Enclose the 230 V, 800 W suction motor in a robot vacuum's tower and lead its warm air out at the back, away from the electronics. Datum: the motor's axis, z from the floor, y aft.

- **Motor:** 1 kg, 96 across. Its foot sits in a rubber cup, 36 across and 4.5 thick under the foot, which is at z 59. A rubber ring at the top is 103 across, from z 153.
- **Below:** four posts at z 52 for 2.9 screws, at (34, ±28), (-34, 28) and (-43, -10).
- **Above:** the bag chamber's floor at z 174.2, with screw holes at radius 59 on the diagonals. It presses the top ring down.
- **Rear wall:** exhaust slots, x -42.5 to 30.5, z 59 to 115, behind a foam seal whose face is at y 59.9.
- **Exhaust filter:** a foam block, 78.4 × 62.4 × 8, pressed into the end of the housing's outlet; the foam seal keeps it in.
- **Motor lead:** an 8 mm grommet at (37, -7).
- **Dust pipe:** its nearest corner is at (-66, -24).

A parcel drop loads the motor with 400 N. 100,000 a year.

The housing surrounds a hot mains motor and has to survive a drop, so I mould it in flame-retardant polypropylene, which is tough.

It is a cup of 54 mm radius with a 2.5 mm wall, open at the top. The bore takes the upper rubber ring, and a ring 7 mm high on the floor holds the lower cup. The motor therefore touches only rubber. Four bosses rise from the rim's flange to the bag chamber, whose screws clamp the motor between both mounts. Four more screws go through the floor into the posts. An upward load of 400 N puts 100 N on each upper screw. The posts stand unevenly about the axis, so the screw at (34, -28) takes about 128 N and the others 79 to 107 N. Both sets have to be tested.

Dropped upright, the motor presses on the floor instead, and the four posts all stand too near the wall to hold its middle. Even if the wall held its edge rigidly and the ring stiffened its middle, the floor alone would see 0.56 × 400 / 2.5² = 36 MPa, and this plastic yields at about 25 MPa. So I ask the designer of the tower's base for a fifth post, 24 mm across and hollow, with a 2 mm wall and a closed top 2.5 mm thick, on the motor's axis and up to z 52. The floor is flat there and will lie on it. The foot then presses with about 400 / 452 = 0.9 MPa, and over the 20 mm hollow the post's top, in stiffer ABS, takes at least half of that. The floor bends to at most 1.25 × 0.45 × 10² / 2.5² = 9 MPa. Without that post the housing fails this drop, so the base has to have it before the housing is made.

A spout of 78 × 62 mm inside covers all the slots and presses 1.2 mm into the foam seal, so warm air can't reach the boards. One slide forms it.

The part in build123d (millimetres):

```python
"""Fan housing. All the motor's air leaves by the spout, through the exhaust filter and the rear slots, and none of it passes the boards."""

from math import acos, cos, radians, sin, tan
from build123d import *

DRAFT = 0.6
BIG, SMALL = 2.9, 2.2  # thread-forming screws
PILOT = {BIG: 2.4, SMALL: 1.8}
CLEAR = {BIG: 3.2, SMALL: 2.5}
BOSS = {BIG: 6.0, SMALL: 4.6}
SEAM_Z = 172
CHAMBER_Z = SEAM_Z + 2.2
MOTOR_AT = (6, 256)
HOUSING_R = 54
HOUSING_Z0 = 52
HOUSING_Z1 = 162
HOUSING_POSTS = [(40, 228), (40, 284), (-28, 284), (-37, 246)]
SPOUT_W, SPOUT_H, SPOUT_Z, SPOUT_Y = 78, 62, 87, 317.1  # the fan housing's outlet to the rear slots
MOTOR_LEAD_AT, GROMMET_D = (43, 249), 8


def polar(r, bearing, centre=(0, 0)):
    return centre[0] + r * sin(radians(bearing)), centre[1] - r * cos(radians(bearing))


def lean(height, draft=DRAFT):
    return abs(height) * tan(radians(draft))


def outline(points, r=0):
    """A face through corners (x, y), rounded by r, or (x, y, radius)."""
    corners = [Vector(p[0], p[1]) for p in points]
    turns = []
    for k, here in enumerate(corners):
        radius = points[k][2] if len(points[k]) > 2 else r
        back, on = (corners[k - 1] - here).normalized(), (corners[(k + 1) % len(corners)] - here).normalized()
        half = acos(max(-1, min(1, back.dot(on)))) / 2
        reach = radius / tan(half)
        turns.append((here + back * reach, here + (back + on).normalized() * (radius / sin(half) - radius) if radius else None, here + on * reach))
    edges = []
    for k, (start, middle, end) in enumerate(turns):
        if middle is not None:
            edges.append(Edge.make_three_point_arc(start, middle, end))
        if (turns[(k + 1) % len(turns)][0] - end).length > 1e-6:
            edges.append(Edge.make_line(end, turns[(k + 1) % len(turns)][0]))
    face = Face(Wire(edges))
    return face if face.normal_at().Z > 0 else -face


def rect(x0, x1, y0, y1, r=0):
    return outline([(x0, y0), (x1, y0), (x1, y1), (x0, y1)], r)


def block(w, h, at=(0, 0), r=0):
    return rect(at[0] - w / 2, at[0] + w / 2, at[1] - h / 2, at[1] + h / 2, r)


def disc(d, at=(0, 0)):
    return Face(Wire.make_circle(d / 2, Plane((at[0], at[1], 0))))


def discs(d, spots):
    return [disc(d, at) for at in spots]


PLANES = {"z": (Plane.XY, 1), "x": (Plane.YZ, 1), "y": (Plane.XZ, -1)}  # sketches lie in (x, y), (y, z) and (x, z)


def prism(sketch, start, end, draft=DRAFT, along="z"):
    """The sketch extruded from start, where it is true to size, to end, toward which it narrows by the draft."""
    plane, way = PLANES[along]
    solids = []
    for face in [f for s in (sketch if isinstance(sketch, list) else [sketch]) for f in s.faces()]:
        base, up = Pos(0, 0, way * start) * face, 1 if way * (end - start) > 0 else -1
        solid = extrude(base, abs(end - start), dir=(0, 0, up), mode=Mode.PRIVATE).solid()
        if draft:
            sides = [f for f in solid.faces() if abs(f.normal_at().Z) < 0.5]
            solid = solid.draft(sides, Plane((0, 0, way * start), z_dir=(0, 0, up)), draft)
        solids.append(plane.location * solid)
    return solids


def spun(profile, along="z", at=(0, 0), start=0, end=360):
    """A profile of (radius, height) or (radius, height, corner radius) revolved about an axis through at."""
    section = Rot(0, 0, start - 90) * (Plane.XZ * outline(profile))
    solid = revolve(section, Axis.Z, end - start, mode=Mode.PRIVATE).solid()
    if end - start == 360:
        solid = Rot(0, 0, 173) * solid  # the seam lies at the back
    return {"z": Pos(*at, 0), "x": Pos(0, *at) * Rot(0, 90, 0), "y": Pos(at[0], 0, at[1]) * Rot(-90, 0, 0)}[along] * solid


def pad(*args, **words):
    add(prism(*args, **words))


def pocket(*args, **words):
    add(prism(*args, **words), mode=Mode.SUBTRACT)


def drill(d, spots, start, end, along="z"):
    pocket(discs(d, spots), start, end, 0, along)


def bosses(spots, root, tip, screw, along="z", sunk=0.4):
    """Screw bosses that stand on a wall at root; their pilot holes have a lead-in and end just inside the wall."""
    way, r = (1 if tip > root else -1), PILOT[screw] / 2
    pad(discs(BOSS[screw] + 2 * lean(tip - root), spots), root, tip, along=along)
    add([spun([(0, tip), (r + 0.3, tip), (r, tip - 0.4 * way), (r - lean(abs(tip - root) + sunk), root - sunk * way), (0, root - sunk * way)], along, at) for at in spots], mode=Mode.SUBTRACT)


CHAMBER_SCREWS = [polar(HOUSING_R + 5, a, MOTOR_AT) for a in (45, 135, 225, 315)]


def spout_section(grown=0.0):
    return block(SPOUT_W + 2 * grown, SPOUT_H + 2 * grown, (-MOTOR_AT[0], SPOUT_Z), 3 + grown)


def spout_bore():
    return prism(spout_section(), SPOUT_Y - MOTOR_AT[1], 22, along="y")


posts, ears = ([(x - MOTOR_AT[0], y - MOTOR_AT[1]) for x, y in spots] for spots in (HOUSING_POSTS, CHAMBER_SCREWS))
floor = HOUSING_Z0 + 2.5
with BuildPart() as housing:
    pad(disc(2 * HOUSING_R), HOUSING_Z1, HOUSING_Z0)
    pad(disc(2 * HOUSING_R + 17), HOUSING_Z1, HOUSING_Z1 - 2.5, 0)
    pad(spout_section(2.5), 16, SPOUT_Y - MOTOR_AT[1], along="y")
    pocket(disc(2 * HOUSING_R - 5), HOUSING_Z1, floor)
    add(spout_bore(), mode=Mode.SUBTRACT)
    bosses(ears, HOUSING_Z1, CHAMBER_Z, BIG)
    pad(disc(40.4) - disc(36), floor, floor + 7)
    with Locations([Rot(0, 0, 90 * k) for k in range(4)]):
        pad(rect(19, HOUSING_R - 2.4, -0.9, 0.9), floor, floor + 1.5)
    drill(GROMMET_D, [(MOTOR_LEAD_AT[0] - MOTOR_AT[0], MOTOR_LEAD_AT[1] - MOTOR_AT[1])], HOUSING_Z0, floor)
    drill(CLEAR[BIG], posts, HOUSING_Z0, floor)

result = housing.part
```
